The screen unit of a 3D printer stands out from a flat upright front strip, and this is its rear housing, flame-rated V-0. From the middle of the unit's face, which is 132 x 36 mm, 2.5 mm thick and leans back 20 degrees: the strip's front is 17.7 mm behind; its two holes for 2.2 mm screws are 9.6 mm lower and 15.25 mm either side of a line 10 mm to the left, with a 16 x 6 mm slot for the lead between them. The screen board, 127 x 31 x 1.6 mm, has its back 8.6 mm behind the face. Three 2.2 mm screws pass from the rear through housing and board into the face, at (18.5, ±11.5) and (58, 0). A microSD card goes in through the top edge, 42 mm left. A finger presses keys at the right end with up to 10 N.

The housing has two jobs, a tray behind the board and a foot that turns the 20 degree lean into a flat seat on the strip. One PC-ABS V0 moulding does both.

The tray is 9.5 mm deep, with 1.7 mm side walls and a 1.8 mm floor. Three 7 mm posts hold the board at its screws, and two 3 mm posts support its left end. The screw heads sink into the floor from behind. A 14.8 mm notch in the top edge lets the card in.

The hollow foot is 35.5 mm wide and cut off along the strip's plane. A 10 N press at the far key acts about 50 mm outside the foot's edge and pulls the opposite screw with 10 x 50 / 33 = 15 N. The foot's side walls are 4.5 mm thick to hold those screws, 7.5 mm deep. Their pilot holes slant to the mould's opening, so they are drilled in a jig, which spares the mould two angled slides.

CAD program (build123d, mm):

```python
"""Pod shell: the screen unit's rear housing.

The origin is the middle of the unit's face; z points squarely out of the face, so the strip's plane lies 20 degrees askew here.
HALF (the strip's front is at y = -HALF), POD_AT (the face's middle) and POD_SCREW_Z are measured in the upright printer.
"""

import math
from build123d import *

HALF = 194.5
DRAFT = 1
POD_L, POD_W, POD_T, POD_LEAN = 132, 36, 12, 20
POD_AT = (-80.5, -212.2, 444.6)
POD_TOWER_X, POD_SCREW_Z, POD_SCREW_DX = -10, 435, 15.25
POD_POSTS = [(18.5, 11.5), (18.5, -11.5), (58, 0)]
POD_WAY, CARD_X, CARD_SLOT = (16, 6), -42, 14.8  # the lead's slot, and the microSD card in the top edge
SMALL_CLEAR = 2.5
SMALL_PILOT = 1.8
PCB = 1.6
RIGHT = (1, 0, 0)
FRONT = (0, -1, 0)


def rect(u0, u1, v0, v1):
    return [(u0, v0), (u1, v0), (u1, v1), (u0, v1)]


def around(spot, length, width):
    return rect(spot[0] - length / 2, spot[0] + length / 2, spot[1] - width / 2, spot[1] + width / 2)


def both(spots):
    """The spots, and their mirror images."""
    return [(side * u, v) for side in (-1, 1) for u, v in spots]


def across(axis, at):
    return {"x": Plane.YZ.offset(at), "y": Plane.XZ.offset(-at), "z": Plane.XY.offset(at)}[axis]


def outline(axis, at, corners, r=0):
    """A polygon with round corners (a corner's third number is its own radius), or a pill if r is half its width."""
    us, vs = [c[0] for c in corners], [c[1] for c in corners]
    length, width = max(us) - min(us), max(vs) - min(vs)
    with BuildSketch(across(axis, at)) as sketch:
        if 2 * r > min(length, width) - 1e-6:
            with Locations(((max(us) + min(us)) / 2, (max(vs) + min(vs)) / 2)):
                SlotOverall(max(length, width), min(length, width), rotation=90 * (width > length))
        else:
            Polygon(*zip(us, vs), align=None)
            radii = [c[2] if len(c) > 2 else r for c in corners]
            for radius in sorted(set(radii) - {0}):
                spots = [Vector(u, v) for u, v, each in zip(us, vs, radii) if each == radius]
                fillet([v for v in sketch.vertices() if any((Vector(v) - s).length < 1e-6 for s in spots)], radius)
    return sketch.sketch.faces()


def grow(faces, axis, length, draft=0, mode=Mode.ADD):
    way = Vector(*(math.copysign(a == axis, length) for a in "xyz"))
    extrude([f if f.normal_at().dot(way) > 0 else -f for f in faces], amount=abs(length), dir=way, taper=draft, mode=mode)


def pad(axis, at, to, corners, r=0, draft=0, mode=Mode.ADD):
    grow(outline(axis, at, corners, r), axis, to - at, draft, mode)


def slots(axis, at, to, spots, length, width, draft=0):
    faces = [f for spot in spots for f in outline(axis, at, around(spot, length, width), min(length, width) / 2)]
    grow(faces, axis, to - at, draft, Mode.SUBTRACT)


def boss(axis, at, to, spots, d, draft=0, mode=Mode.ADD):
    with BuildSketch(across(axis, at)) as sketch:
        with Locations(*spots):
            Circle(d / 2)
    grow(sketch.sketch.faces(), axis, to - at, draft, mode)


def holes(axis, at, to, spots, d, draft=0):
    boss(axis, at, to, spots, d, draft, Mode.SUBTRACT)


POD_FACE_T, POD_BOARD_Z, POD_PILOT_DEEP = 2.5, -7, 8.5
POD = Location(POD_AT, (90 - POD_LEAN, 0, 0))
POD_SEAT = Plane(POD.inverse() * Location(Plane((POD_AT[0] + POD_TOWER_X, -HALF, POD_SCREW_Z), RIGHT, FRONT)))
POD_FLOOR = 1.8 - POD_T


def pod_room():
    with BuildPart() as room:
        pad("z", -POD_FACE_T, POD_FLOOR, around((0, 0), POD_L - 3.4, POD_W - 3.4), 3.3, 2)
        pad("z", POD_FLOOR, -28, around((POD_TOWER_X, -2), 2 * POD_SCREW_DX - 4, 18), 1, DRAFT)
        pad("z", POD_FLOOR, POD_FLOOR - 0.5, around((CARD_X, 6.7), 16, 18), 1)  # for the card's socket
        split(bisect_by=POD_SEAT.offset(2), keep=Keep.TOP)
        pad("z", -POD_FACE_T, POD_FLOOR - 0.5, around((CARD_X, POD_W / 2), CARD_SLOT, 8), draft=DRAFT)  # the card's notch
    return room.part


def pod_moulding():
    floor, seat = POD_FLOOR, POD_BOARD_Z - PCB
    with BuildPart() as shell:
        pad("z", -POD_FACE_T, -POD_T, around((0, 0), POD_L, POD_W), 5, 2)
        fillet(shell.edges().group_by(Axis.Z)[0], 1.5)
        pad("z", -POD_T, -28, around((POD_TOWER_X, -2), 2 * POD_SCREW_DX + 5, 22), 1, DRAFT)
        split(bisect_by=POD_SEAT, keep=Keep.TOP)
        add(pod_room(), mode=Mode.SUBTRACT)
        slots("z", floor, -28, [(POD_TOWER_X, -3)], *POD_WAY)
        boss("z", floor, seat, POD_POSTS, 7)
        boss("z", floor, seat, [(-58, -11), (-58, 11)], 3)
        holes("z", -POD_T, floor, POD_POSTS, 4.6)
        holes("z", floor, seat, POD_POSTS, SMALL_CLEAR)
    return shell.part


with BuildPart() as shell:
    add(pod_moulding())
    with Locations(POD_SEAT):
        with Locations(*both([(POD_SCREW_DX, 0)])):
            Cylinder(SMALL_PILOT / 2, 2 * POD_PILOT_DEEP, mode=Mode.SUBTRACT)

result = shell.part
```
